Top body of a round robot vacuum; 100,000 a year. Millimetres; origin on the floor under the centre, y forward.
- Chassis: rim radius 150 at z 21.5, locating lip radius 146.8. Six posts, tops at z 52, at (±48, 86), (±112, -68), (±56, -120), pass 2.9 screws upward.
- Lift-out box: 138.5 x 88 at its foot (z 16), sides widening 1°, y -62 to 26. Full, it weighs 4.5 N and must stay in upside down. Side notches: y -20, z 19.6 to 24.6.
- Suction duct, 82 x 22.4, rises into the box at y 4 to 26.4.
- Blower: mouth 52 x 26 at y -64, z 17 to 43; outlet faces the tail at z 31 to 54.
- Bumper round the front: moves 3 back, 2.5 sideways, guided by four 3.6 pegs at radius 133.4, 25° and 75° from the nose.
- Trim ring and lid cover it from z 68 up. Six 2.2 screws hold the ring from below, at radius 141, 14°, 48° and 82° to each side of the tail. Two magnets, 8 x 3, sit under the deck at (±34, -113) and hold the lid shut.
- Front panel and button pod sit on the deck, held from below by 2.2 screws: four at (±98, 66) and (±58, 104), two at (0, 72) and (0, 101.5). The pod's buttons, at (0, 87) and (0, 116), press switches on a board under the deck. The lid's hinges reach down through the deck at (±66.5, 71.5).
- Bumper's two sprung paddles: hang under the shoulder, pivots at (±77.5, 106.8), z 62.7, each with a spring and a switch.
- Mop plate: two 10 mm pegs rise through the well's floor at (±54, -48) to the box's valves.
- Charging jack: 46° from the tail on the right, axis at z 29.7; a tab of the chassis stands in front of it up to z 35.3.
- Lift switches: on the wheel housings at (±92.8, 38.2), tops at z 53.8.

The shell has to be body, box well and bumper guide at once, so I mould it in one piece of PC-ABS, which takes knocks and lets a wall act as a spring. Outer walls are 3 mm and well walls 2.5 mm, with 1° of draft.

The well follows the box with 0.6 mm of play a side and steps outward twice toward the deck. In each side wall two slits free a tongue, whose barb reaches 1.1 mm into the box's notch. Bent 1.1 mm over about 26 mm, it strains 1.5 x 2.5 x 1.1 / 26² = 0.6 %, which PC-ABS stands again and again.

Windows in the shoulder round the deck let the bumper's pegs travel 3 mm back and 2.5 mm sideways, and their edges are the stops. Behind the blower a slide in the mould forms the grille of ovals, 5.4 x 3 mm. The tongues' slits and the windows in the upright walls lean 3°, so the two mould halves form them without more slides. Six bosses come down to z 52 to meet the chassis's posts.

CAD program (build123d, mm):

```python
"""Upper shell."""

from math import cos, radians, sin, tan
from build123d import *

SIDES = (1, -1)  # right, left
DRAFT, FINE_DRAFT, SHUT = 1, 0.6, 3  # the last at windows, steps and open ends, where the mould's halves shut on each other
COVE = 1
WALL, INNER, LEDGE, THIN, RIB = 3, 2.5, 2.4, 2, 1.6  # outer walls, inner walls, ledges, small housings, ribs
PILOT, CLEAR, BOSS = 1.75, 2.4, 5  # for 2.2 thread-forming screws
BIG_PILOT = 2.3
BIG_BOSS = 6.4
PIVOT_LONG = 16.8
HEAD_ROOM = 4.8
RADIUS = 150
SEAM_Z = 21.5
SHOULDER_Z = 68
DECK_Z = 70
CEILING = DECK_Z - WALL
BLEND = 0.8
SPLIT_Y = 3  # where rear wall and ring end
DECK_R, FRONT_DECK_R, DECK_STEP_Y = 134.5, 128, 11
SKIRT_R, SKIRT_STEPS = 141.5, [(14, 31), (76, 41), (112, 61)]  # the shell behind the bumper: from y on, down to z
RING_SCREW_R, RING_SCREWS = 141, (-172, -138, -104, -76, -42, -8)
TOWERS, TOWER_Z = [(48, 86), (112, -68), (56, -120)], 52  # each side
WELL_STEPS = [(77, -67, 31.5, 9, 64), (75, -65, 29.5, 7, 53), (70.5, -63, 27.5, 5, 16)]
WELL_X, WELL_REAR, WELL_FRONT, WELL_R, WELL_Z = WELL_STEPS[-1]
GRIP_X, GRIP_Y, GRIP_Z = 83.3, (-45, 7.5), 56
PORT_X, PORT_Z = 27, (17, 43)  # the blower's mouth in the well's rear wall
CATCH_Y, CATCH_WIDE, CATCH_Z = -20, 8, (17.5, 48)  # a spring tongue in each side wall holds the box down
CATCH_ROOT, CATCH_SLIT = 10.6, 1.4  # widths of the tongue and of its slits at their top
NOTCH_Z, CATCH_GRIP = (19.6, 24.6), 1.1  # the box's notch, and how far the tongue's barb reaches into it
GRILLE_Z, GRILLE_ROWS, GRILLE_CELLS, GRILLE_OPEN = 44, 7, 19, 6.5
GRILLE_PITCH, GRILLE_RISE, GRILLE_CELL = 8.55, 3.75, (5.4, 3)
GRILLE_TIP, GRILLE_CORNER, GRILLE_HIGH, GRILLE_SUNK = 85, 67.5, 29.6, 0.5
JACK_ANGLE, JACK_Z, JACK_R = 46, 29.7, 147.5
JACK_NOTCH = 12.8
JACK_NOTCH_Z = 35.5
JACK_AXIS = 6.5
LABEL_SIZE, LABEL_Y, FILM = (83, 19), -117.5, 0.15
HINGE_X = 66.5
HINGE_Y = 71.5
HOOK_OUT = 23
LUG_T, LUG_R = 3, 4
LUG_GAP = PIVOT_LONG - 2 * LUG_T
MAGNET_AT = (34, -113)
MAGNET_D = 8
DECK_MAGNET_T, DECK_SKIN = 3, 1.4
PANEL_SCREWS, PANEL_FOOT = [(98, 66), (58, 104)], 64.4
BUTTONS = [(0, 87), (0, 116)]
POD_SCREWS, KEY_BOARD_Z = [(0, 72), (0, 101.5)], 63
PCB = 1.6
BUMP, SWAY = 3, 2.5  # the bumper floats so far back, and so far to each side
FLOAT = [(SWAY, 0), (SWAY, -0.6), (0.6, -BUMP)]  # corners of that field, each side
PEG_R, PEG_D, PEGS = 133.4, 3.6, (25, 75)
PADDLE_ANGLE, PADDLE_Y, PADDLE_LONG, PADDLE_Z = 50, 128, 32, 62.7
PADDLE_HIGH, PADDLE_T, PADDLE_POST, PADDLE_SWING = 5, 3, 4.6, (-0.6, 4.3)
PADDLE_STOP, PADDLE_SWITCH = 24, (20.5, -9.35)  # from its pivot
BUMP_SPRING_LONG = 13
ROOF_Z = 48
LIFT_SWITCH = (92.8, 38.2)
DUCT_X = 41
DUCT_Y = (4, 26.4)
WICK_AT = (54, -48)
MOP_PEG_D = 10
SOUND_WALL = (63, 38)  # x and lower edge
BIN_PLAY = 0.6
SWITCH_PITCH = 6.5
SWITCH_PEG = 2.08
SWITCH_T = 5.8


def both(*points):
    """The points, each with its mirror image in the centre plane."""
    return [(s * p[0], *p[1:]) for p in points for s in SIDES if s > 0 or p[0]]


def polar(r, angle):
    return r * cos(radians(angle)), r * sin(radians(angle))


def from_nose(r, angles):
    return both(*[polar(r, 90 - a) for a in angles])


def lean(rise, draft=DRAFT):
    return rise * tan(radians(draft))


def discs(d, *at):
    with BuildSketch() as sketch:
        with Locations(*(at or [(0, 0)])):
            Circle(d / 2)
    return sketch.sketch


def oblong(x0, x1, y0, y1, r=0, grow=0):
    with BuildSketch() as sketch:
        with Locations(((x0 + x1) / 2, (y0 + y1) / 2)):
            Rectangle(abs(x1 - x0) + 2 * grow, abs(y1 - y0) + 2 * grow)
        if r:
            fillet(sketch.vertices(), r + grow)
    return sketch.sketch


def outline(*points, r=0):
    turning = sum(a[0] * b[1] - a[1] * b[0] for a, b in zip(points, points[1:] + points[:1]))
    with BuildSketch() as sketch:
        Polygon(*(points if turning > 0 else points[::-1]), align=None)
        if r:
            fillet(sketch.vertices(), r)
    return sketch.sketch


def drawn(sketch, z0, z1, draft=DRAFT, plane=Plane.XY):
    """The sketch, laid at z0 and drawn to z1; it narrows on the way by the draft (widens, if that is negative)."""
    way, solids = plane.z_dir * (1 if z1 > z0 else -1), []
    for face in sketch.faces():
        solid = Solid.extrude(face.moved(plane.offset(z0).location), way * abs(z1 - z0))
        if draft:
            sides = [f for f in solid.faces() if abs(f.normal_at().dot(way)) < 0.5]
            solid = solid.draft(sides, Plane(plane.offset(z0).origin, z_dir=way), draft)
        solids.append(solid)
    return Part(solids)


def pad(*args, **words):
    add(drawn(*args, **words))


def pocket(*args, **words):
    add(drawn(*args, **words), mode=Mode.SUBTRACT)


def bore(d, z0, z1, *at, plane=Plane.XY):
    pocket(discs(d, *at), z0, z1, 0, plane)


def level(shape, z):
    """The edges that lie at this height."""
    return [e for e in shape.edges() if all(abs((e @ t).Z - z) < 0.001 for t in (0, 0.3, 1))]


def cupped(sketch, z0, z1, draft=DRAFT, r=COVE):
    """Drawn, and rounded at its far end."""
    solid = drawn(sketch, z0, z1, draft)
    return solid.fillet(r, level(solid, z1))


def rooted(solid, z, way, r=COVE):
    """The solid on a patch of the wall that it stands on (way 1) or hangs from (-1) at z, with a radius round its root."""
    box = solid.bounding_box()
    patch = drawn(oblong(box.min.X, box.max.X, box.min.Y, box.max.Y, grow=r + 0.5), z, z - way * 0.5, 0)
    joined, rim = solid + patch, [e.center() for e in level(patch, z)]
    return joined.fillet(r, [e for e in level(joined, z) if e.center() not in rim])


REAR = Plane.XZ  # its normal points to the tail
RING_POSTS = [polar(RING_SCREW_R, a) for a in RING_SCREWS]


def paired(sketch):
    return Sketch([*sketch.faces(), *[f.mirror(Plane.YZ) for f in sketch.faces()]])


def duct_plan(grow=0):
    return oblong(-DUCT_X, DUCT_X, *DUCT_Y, 1, grow)


def wall_cone(sunk):
    return drawn(discs(2 * (RADIUS - sunk)), SEAM_Z, SHOULDER_Z)


def shell_plan(inset):
    return (discs(2 * (RADIUS - inset)) & oblong(-160, 160, -160, SPLIT_Y - inset)) + discs(2 * (SKIRT_R - inset))


def deck_plan(inset):
    behind = outline(*[(x, y - inset) for x, y in [(160, -160), (160, SPLIT_Y), (DECK_R, SPLIT_Y), (FRONT_DECK_R - 1, DECK_STEP_Y),
                                                   (1 - FRONT_DECK_R, DECK_STEP_Y), (-DECK_R, SPLIT_Y), (-160, SPLIT_Y), (-160, -160)]])
    return (discs(2 * (DECK_R - inset)) & behind) + discs(2 * (FRONT_DECK_R - inset))


def grille_field():
    high = GRILLE_HIGH / 2
    return Pos(0, GRILLE_Z) * outline((GRILLE_TIP, 0), (GRILLE_CORNER, high), (-GRILLE_CORNER, high), (-GRILLE_TIP, 0), (-GRILLE_CORNER, -high), (GRILLE_CORNER, -high), r=4)


def grille_cells(through):
    """Staggered ovals; those of the border are blind."""
    rows = range(-(GRILLE_ROWS // 2), GRILLE_ROWS // 2 + 1)
    cells = [(k - (GRILLE_CELLS - abs(row) - 1) / 2, row) for row in rows for k in range(GRILLE_CELLS - abs(row))]
    with BuildSketch() as sketch:
        with Locations(*[(k * GRILLE_PITCH, GRILLE_Z + row * GRILLE_RISE) for k, row in cells if (abs(k) <= GRILLE_OPEN and abs(row) < rows[-1]) == through]):
            SlotOverall(*GRILLE_CELL)
    return sketch.sketch


def skirt_steps():
    """What is cut from the shell behind the bumper, with a window for each paddle."""
    steps = [drawn(oblong(-180, 180, y, 180), z, SEAM_Z, -SHUT) for y, z in SKIRT_STEPS]
    return steps + drawn(at_paddles(oblong(PADDLE_LONG - 4.5, PADDLE_LONG + 4.5, 6, 20)), SHOULDER_Z - LEDGE, SEAM_Z, -SHUT).solids()


def at_paddles(sketch):
    return paired(Rot(0, 0, -PADDLE_ANGLE) * Pos(-PADDLE_LONG, PADDLE_Y) * sketch)


def jack_notch():
    return Rot(0, 0, JACK_ANGLE) * drawn(oblong(-JACK_NOTCH / 2, JACK_NOTCH / 2, -RADIUS - 2, -RADIUS + 5), SEAM_Z, JACK_NOTCH_Z, SHUT)


def blower_port():
    return drawn(oblong(-PORT_X - 0.5, PORT_X + 0.5, WELL_REAR - 3, WELL_REAR + 1), PORT_Z[1] + 1, WELL_Z - INNER, -SHUT)


def tub_side(z):
    """Half the box's width."""
    return WELL_X - BIN_PLAY + lean(z - WELL_STEPS[1][-1])


def catch_windows(top):
    """In the well's floor under each catch, and the slits beside its tongue."""
    half, foot = CATCH_ROOT / 2 + CATCH_SLIT, WELL_Z - INNER
    reach = half + lean(CATCH_Z[1] - foot, SHUT)
    across = lambda y0, y1: paired(oblong(WELL_X - 0.5, WELL_X + 3, CATCH_Y + y0, CATCH_Y + y1))
    slits = [drawn(across(s * CATCH_ROOT / 2, s * half), CATCH_Z[1], foot, -SHUT) for s in SIDES]
    return drawn(paired(oblong(WELL_X - 4.5, WELL_X + 4, CATCH_Y - reach, CATCH_Y + reach)), foot, top, SHUT) + slits


tops = [DECK_Z] + [step[-1] for step in WELL_STEPS]
key_seat, ledge = KEY_BOARD_Z + PCB, SHOULDER_Z - LEDGE
edge, low = tub_side(NOTCH_Z[0]), NOTCH_Z[0] + 0.05
barb = outline((edge + 1, low - 1), (edge - CATCH_GRIP, low + CATCH_GRIP), (edge - CATCH_GRIP, low + CATCH_GRIP + 0.5), (edge + 1, NOTCH_Z[1]))
with BuildPart() as shell:
    pad(shell_plan(0), SEAM_Z, SHOULDER_Z)
    pad(deck_plan(0), SHOULDER_Z, DECK_Z, 0)
    add(cupped(shell_plan(WALL), SEAM_Z, ledge), mode=Mode.SUBTRACT)
    add(cupped(deck_plan(WALL), ledge, CEILING, 0), mode=Mode.SUBTRACT)
    for step in skirt_steps():
        add(step, mode=Mode.SUBTRACT)

    # the stepped well, with a finger recess on each side
    for (x, rear, front, r, floor), top in zip(WELL_STEPS, tops):
        pad(oblong(-x, x, rear, front, r, INNER), top, floor - INNER)
        fillet(shell.edges(Select.NEW).group_by(Axis.Z)[0], COVE)
    add(rooted(drawn(oblong(-GRIP_X, GRIP_X, *GRIP_Y, 0.5, INNER), DECK_Z, GRIP_Z - INNER), CEILING, -1))
    for (x, rear, front, r, floor), top in zip(WELL_STEPS, tops):
        pocket(oblong(-x, x, rear, front, r), top, floor)
        fillet(shell.edges(Select.LAST).group_by(Axis.Z)[-1], BLEND)
    fillet(level(shell.part, WELL_Z), COVE)
    pocket(oblong(-GRIP_X, GRIP_X, *GRIP_Y, 0.5), DECK_Z, GRIP_Z)
    pocket(duct_plan(0.3), WELL_Z - INNER, WELL_Z + COVE, 0)
    add(blower_port(), mode=Mode.SUBTRACT)
    bore(MOP_PEG_D + 0.6, WELL_Z - INNER, WELL_Z, *both(WICK_AT))

    # the box's two catches, which hold 8 N each
    add(catch_windows(CATCH_Z[0]), mode=Mode.SUBTRACT)
    pad(paired(barb), -CATCH_Y - CATCH_WIDE / 2 + 0.5, -CATCH_Y + CATCH_WIDE / 2 - 0.5, 0, REAR)

    # under the deck
    pad(paired(oblong(SOUND_WALL[0], SOUND_WALL[0] + 2, -RADIUS, -77)) & shell_plan(WALL - 0.4), SHOULDER_Z, SOUND_WALL[1], FINE_DRAFT)  # walls beside the blower
    pad(paired(oblong(SOUND_WALL[0] + 1, 126, -80, -80 + RIB) + oblong(88, 88 + RIB, -117, -79)), SHOULDER_Z, 54, FINE_DRAFT)
    pad(discs(BIG_BOSS, *both(*TOWERS)), TOWER_Z, SHOULDER_Z, -DRAFT)
    pocket(discs(BIG_PILOT + 0.08, *both(*TOWERS)), TOWER_Z, CEILING, FINE_DRAFT)
    pad(discs(BOSS + 4.4, *both(*PANEL_SCREWS)), PANEL_FOOT - THIN, SHOULDER_Z, -DRAFT)
    pocket(discs(BOSS + 0.4, *both(*PANEL_SCREWS)), PANEL_FOOT, DECK_Z, -DRAFT)
    bore(CLEAR, PANEL_FOOT - THIN, PANEL_FOOT, *both(*PANEL_SCREWS))
    pad(discs(BOSS + 3.6, *POD_SCREWS), key_seat, SHOULDER_Z, -DRAFT)
    pocket(discs(BOSS + 0.4, *POD_SCREWS), key_seat, DECK_Z, -DRAFT)
    bore(12, CEILING, DECK_Z, *BUTTONS)
    pad(discs(MAGNET_D + 3, *both(MAGNET_AT)), DECK_Z - DECK_SKIN - DECK_MAGNET_T, SHOULDER_Z, 0)
    bore(MAGNET_D + 0.15, DECK_Z - DECK_SKIN - DECK_MAGNET_T, DECK_Z - DECK_SKIN, *both(MAGNET_AT))
    bore(CLEAR, SHOULDER_Z - LEDGE, SHOULDER_Z, *RING_POSTS)
    bore(HEAD_ROOM, SHOULDER_Z - LEDGE, SHOULDER_Z - THIN, *RING_POSTS)
    x, y = LIFT_SWITCH  # ribs keep the lift switches on their pegs
    pad(paired(oblong(x - 3, x + 3, y + 0.8, y + 2.6)), SHOULDER_Z - 0.5, ROOF_Z + SWITCH_T + 0.2, FINE_DRAFT)
    with Locations(*from_nose(PEG_R, PEGS)):  # the bumper's pegs float in these, and stop at their edges
        pocket(offset(outline(*FLOAT, *[(-x, y) for x, y in FLOAT[::-1]]), PEG_D / 2, mode=Mode.PRIVATE), ledge - COVE, SHOULDER_Z, 0)

    # posts, stops and seats of the bumper's paddles, springs and switches
    foot, seat, (x, y) = PADDLE_Z - PADDLE_HIGH / 2 - 0.2, -PADDLE_T / 2 - BUMP_SPRING_LONG, PADDLE_SWITCH
    pad(at_paddles(discs(PADDLE_POST)), ledge, foot, FINE_DRAFT)
    pad(at_paddles(discs(PADDLE_POST + 2.4)), ledge, PADDLE_Z + PADDLE_HIGH / 2 + 0.2, 0)
    pocket(at_paddles(discs(PILOT)), foot, CEILING + 0.1, 0)
    pad(at_paddles(discs(3, (PADDLE_STOP, PADDLE_T / 2 + 1.5 - lean(PADDLE_STOP, PADDLE_SWING[0])))), ledge, foot, FINE_DRAFT)
    pad(at_paddles(oblong(PADDLE_LONG - 4, PADDLE_LONG + 4, seat - RIB, seat + 4) - oblong(PADDLE_LONG - 2.3, PADDLE_LONG + 2.3, seat - 0.05, seat + 5)), CEILING, foot, FINE_DRAFT)
    pad(at_paddles(oblong(x - 5, x + 5, y - 1.2, y + 1.2)), CEILING, PADDLE_Z + SWITCH_T / 2, 0)
    pad(at_paddles(discs(SWITCH_PEG, *[(x + s * SWITCH_PITCH / 2, y) for s in SIDES])), PADDLE_Z + SWITCH_T / 2, foot, 0)

    gap, lugs = LUG_GAP / 2, LUG_GAP / 2 + LUG_T + 0.4
    pocket(paired(oblong(HINGE_X - gap, HINGE_X + gap, HINGE_Y - HOOK_OUT - 2.5, HINGE_Y)
                  + oblong(HINGE_X - lugs - 0.5, HINGE_X + lugs + 0.5, HINGE_Y - LUG_R - 1, HINGE_Y + LUG_R + 1)), CEILING, DECK_Z, 0)
    add(jack_notch(), mode=Mode.SUBTRACT)
    with Locations(Rot(0, 0, JACK_ANGLE)):
        pocket(oblong(-5, 5, -JACK_R - 0.4, -RADIUS + 5), SEAM_Z, JACK_Z + JACK_AXIS + 0.3, 0)  # clears the socket

    pocket(oblong(-LABEL_SIZE[0] / 2, LABEL_SIZE[0] / 2, LABEL_Y - LABEL_SIZE[1] / 2, LABEL_Y + LABEL_SIZE[1] / 2, 2, 0.2), DECK_Z, DECK_Z - FILM, 0)

    # exhaust grille
    add(drawn(grille_field(), RADIUS - 35, RADIUS + 1, 0, REAR) - wall_cone(GRILLE_SUNK), mode=Mode.SUBTRACT)
    add(drawn(grille_cells(False), RADIUS - 35, RADIUS + 1, 0, REAR) - wall_cone(2 * GRILLE_SUNK), mode=Mode.SUBTRACT)
    pocket(grille_cells(True), RADIUS - 20, RADIUS + 1, 0, REAR)

result = shell.part
```
